Twelve times a year we need the cross wall that parts an unmanned aircraft's fuel cell, behind it, from the electrics in front. With x from the centreline and z in airframe height, the body is 456 mm wide inside, from the floor at z 386 to the deck's underside, which is at 858 on the centreline and falls by 2° to each side into 22 mm corners. The belly's flanges, 2 mm thick, rise from 4 mm bends inside the walls to z 414. Looms cross above z 710, and two 5 mm brake hoses cross in 16 mm bushes at x ±190, z 408. A brake drive on a plate from x -155 to 175 and z 422 to 554 screws to the front with M4 at its corners and has screw heads 2.2 mm proud of its back, a 0.7 kg engine controller takes M4 at x -181 and -49, z 581 and 659, and under full braking the fuel leans on the wall with 210 N.

The wall must be tight low down, where fuel vapour gathers, and open high up for the looms. It is one flat 6061-T6 plate, cut by laser, with its threads drilled and tapped in a jig.

The loads are small, so the threads set the thickness: 4 mm gives an M4 screw 5.7 turns, and no nuts are needed on the fuel side.

Four windows of 146 x 50 mm with 14 mm corners pass the looms. They leave a 140 mm post in the middle and a 28 mm bar between the rows. Below them the plate is closed except for the two hose holes and one window behind the brake drive. That window gives the drive's screw heads room, and the drive's own plate covers it with 14 to 16 mm of overlap all round. The lower corners are stepped to clear the belly's upturned flanges.

As drawn, the wall is not tight low down. The bushes have 13 mm bores, which leaves 113 mm² open round each 5 mm hose, and are of EPDM, which swells in fuel. The drive's plate lies dry on the wall with its screws up to 314 mm apart, and the lower corners leave gaps of up to 1.2 mm at the belly's bends and 0.5 mm over its flanges. Before the tank is first filled, the bushes must be changed for nitrile ones of the same size, both bores filled round the hoses with fuel-proof sealant over the bushes' 10 mm length, the gaps at the corners filled with the same, and the plate's rim bedded on a fuel-proof sealant of low adhesion, so that the drive still comes off.

CAD program (CadQuery, mm):

```python
"""Bay frame."""

import math
import cadquery as cq


def sin(degrees):
    return math.sin(math.radians(degrees))


def cos(degrees):
    return math.cos(math.radians(degrees))


CABLE_BUSH = (13, 16, 10)
SIDE_X, SKIN, BELLY_Z, SIDE_TOP = 230, 2, 384, 812
IN_X, FLOOR_Z = SIDE_X - SKIN, BELLY_Z + SKIN
BELLY_FLANGE = 30
BELLY_R = 6
DECK_SKIRT, DECK_R, DECK_SLOPE, DECK_CROWN = 17, 24, 2, 500
BAY_FRAME_T = 4
LOOM_WINDOW, LOOM_WINDOWS = (146, 50, 14), [(x, z) for x in (-143, 143) for z in (735, 813)]  # in the bay frame
BRAKE_PLATE = ((-155, 175), (422, 554))
BRAKE_PLATE_SCREWS = [(x, z) for x in (BRAKE_PLATE[0][0] + 8, BRAKE_PLATE[0][1] - 8) for z in (BRAKE_PLATE[1][0] + 16, BRAKE_PLATE[1][1] - 8)]
UNITS = {"Engine controller": (120, 90, 36)}
UNIT_EAR = 12
ON_BAY_FRAME = [("Engine controller", (-115, 620, 0))]  # x, z, turn
BRAKE_WAY = (190, 1740, 408)

DECK_HALF = (SIDE_X - DECK_R + (DECK_R - DECK_CROWN) * sin(DECK_SLOPE)) / cos(DECK_SLOPE)


def window(points, width, height, radius):
    return (
        cq.Workplane("XZ")
        .pushPoints(points)
        .rect(width, height)
        .extrude(-BAY_FRAME_T)
        .edges("|Y")
        .fillet(radius)
    )


def unit_holes(name, at=(0, 0, 0)):
    long, wide, _ = UNITS[name]
    corners = [(u * (long + UNIT_EAR) / 2, v * (wide - UNIT_EAR) / 2) for u in (-1, 1) for v in (-1, 1)]
    return [(at[0] + u * cos(at[2]) - v * sin(at[2]), at[1] + u * sin(at[2]) + v * cos(at[2])) for u, v in corners]


def holes_of(units):
    return [p for name, at in units for p in unit_holes(name, at)]


def frame_outline():
    """The inside of the body, up to the deck."""
    lip, flange_z = IN_X - SKIN, BELLY_Z + BELLY_FLANGE + 0.5
    # deck corners and crown, inside the skin
    corner_x, corner_z, corner_r = SIDE_X - DECK_R, SIDE_TOP + DECK_SKIRT, DECK_R - SKIN
    half_turn = (90 - DECK_SLOPE) / 2
    mid_x, mid_z = corner_x + corner_r * cos(half_turn), corner_z + corner_r * sin(half_turn)
    end_x, end_z = corner_x + corner_r * sin(DECK_SLOPE), corner_z + corner_r * cos(DECK_SLOPE)
    crown_r = DECK_CROWN - SKIN
    crown_x, crown_z = end_x - DECK_HALF * cos(DECK_SLOPE), end_z + DECK_HALF * sin(DECK_SLOPE)
    crown_top = crown_z + crown_r * (1 - cos(DECK_SLOPE))
    return (
        cq.Workplane("XZ")
        .moveTo(-IN_X, flange_z)
        .lineTo(-IN_X, corner_z)
        .threePointArc((-mid_x, mid_z), (-end_x, end_z))
        .lineTo(-crown_x, crown_z)
        .threePointArc((0, crown_top), (crown_x, crown_z))
        .lineTo(end_x, end_z)
        .threePointArc((mid_x, mid_z), (IN_X, corner_z))
        .lineTo(IN_X, flange_z)
        .lineTo(lip, flange_z)
        .lineTo(lip, BELLY_Z + BELLY_R)
        .lineTo(IN_X - BELLY_R, FLOOR_Z)
        .lineTo(-(IN_X - BELLY_R), FLOOR_Z)
        .lineTo(-lip, BELLY_Z + BELLY_R)
        .lineTo(-lip, flange_z)
        .close()
    )


(x0, x1), (z0, z1) = BRAKE_PLATE
frame = (
    frame_outline()
    .extrude(-BAY_FRAME_T)
    .cut(window(LOOM_WINDOWS, *LOOM_WINDOW))
    .cut(window([((x0 + x1) / 2, (z0 + z1) / 2)], x1 - x0 - 32, z1 - z0 - 28, 6))
    .cut(
        cq.Workplane("XZ")
        .pushPoints([(x * BRAKE_WAY[0], BRAKE_WAY[2]) for x in (-1, 1)])
        .circle(CABLE_BUSH[1] / 2)
        .extrude(-BAY_FRAME_T)
    )
    .cut(
        cq.Workplane("XZ")
        .pushPoints(BRAKE_PLATE_SCREWS + holes_of(ON_BAY_FRAME))
        .circle(4 / 2)
        .extrude(-BAY_FRAME_T)
    )
)

result = frame
```
